Two uprights, 400 a year, hold the upper pin of the actuator that lifts a mower's cutting head. The 12 mm pin lies 348 mm above a 10 mm steel foot plate, which reaches from 31 mm ahead of the pin to 125 mm behind it; the actuator's 41 mm wide eye turns between the two, and its 38 mm tube runs forward and down at 49 degrees, swinging by a few degrees. It pulls along that line with up to 3,000 N, shared by the pair, outdoors and with the machine's vibration, and the space behind is free to 170 mm from the pin, but for a 25 mm cage tube that crosses from side to side, its middle 83 mm behind the pin and 18 mm below it.

Each cheek takes 1,500 N, of which about 990 N pulls forward at the top of a 348 mm mast. It is a cantilever, so I make it broad at the foot and narrow at the pin: 135 mm down to a rounded head.

I use 6 mm S235, laser-cut and welded to the foot plate. At the neck, about 58 mm wide and 70 mm below the pin, the moment is about 100 N m and the stress 33 MPa with the downward pull.

A tapered window takes out 0.4 kg where the metal does little. The two legs beside it lean together and would meet about 40 mm above the pin, so they are mostly pushed and pulled, not bent. At the window's foot the front leg is pushed with 4.2 kN, or 27 MPa.

The pin's hole is 12.5 mm, and 1,500 N on 12 × 6 mm is 21 MPa.

CAD program (build123d, mm):

```python
"""Mast cheek, in side view: x runs to the rear and y up. The pin is at (-397, 528) and the top of the foot plate at y = 180."""

import math
from build123d import *

TUBE = 40
FRAME_Z = 140
FRAME_TOP = FRAME_Z + TUBE / 2
DECK_T = 10
DECK_TOP = FRAME_TOP + DECK_T
MAST_TOP = (-397, 528)
CLEVIS_T = 6
PIN_D = 12
MAST_FOOT_T = 10


def rounded(corners, r=0):
    """A face through corners (x, y) or (x, y, radius); r rounds those that name no radius."""
    points, cuts = [Vector(*c[:2]) for c in corners], []
    for k, (c, p) in enumerate(zip(corners, points)):
        a, b = (points[k - 1] - p).normalized(), (points[(k + 1) % len(points)] - p).normalized()
        radius, half = c[2] if len(c) > 2 else r, math.acos(max(-1, a.dot(b))) / 2
        back = radius / math.tan(half)
        cuts.append((p + a * back, p + (a + b).normalized() * (radius / math.sin(half) - radius), p + b * back) if back > 1e-6 else (p, None, p))
    edges = []
    for (start, middle, end), following in zip(cuts, cuts[1:] + cuts[:1]):
        if middle is not None:
            edges.append(Edge.make_three_point_arc(start, middle, end))
        if (following[0] - end).length > 1e-6:
            edges.append(Edge.make_line(end, following[0]))
    face = Face(Wire(edges))
    return face if face.normal_at().Z > 0 else -face


def holes(d, points):
    with Locations(*points):
        Circle(d / 2, mode=Mode.SUBTRACT)


(x, z), foot = MAST_TOP, DECK_TOP + MAST_FOOT_T
with BuildPart() as cheek:
    with BuildSketch():
        add(rounded([(-420, foot), (-285, foot), (-348, z - 30, 60), (x + 4, z + 26, 20), (x - 28, z + 2, 18), (-398, z - 70, 50)]))
        holes(PIN_D + 0.5, [MAST_TOP])
        add(rounded([(-392, foot + 30), (-320, foot + 30), (-364, 410), (-380, 410)], 7), mode=Mode.SUBTRACT)
    extrude(amount=CLEVIS_T)

result = cheek.part
```
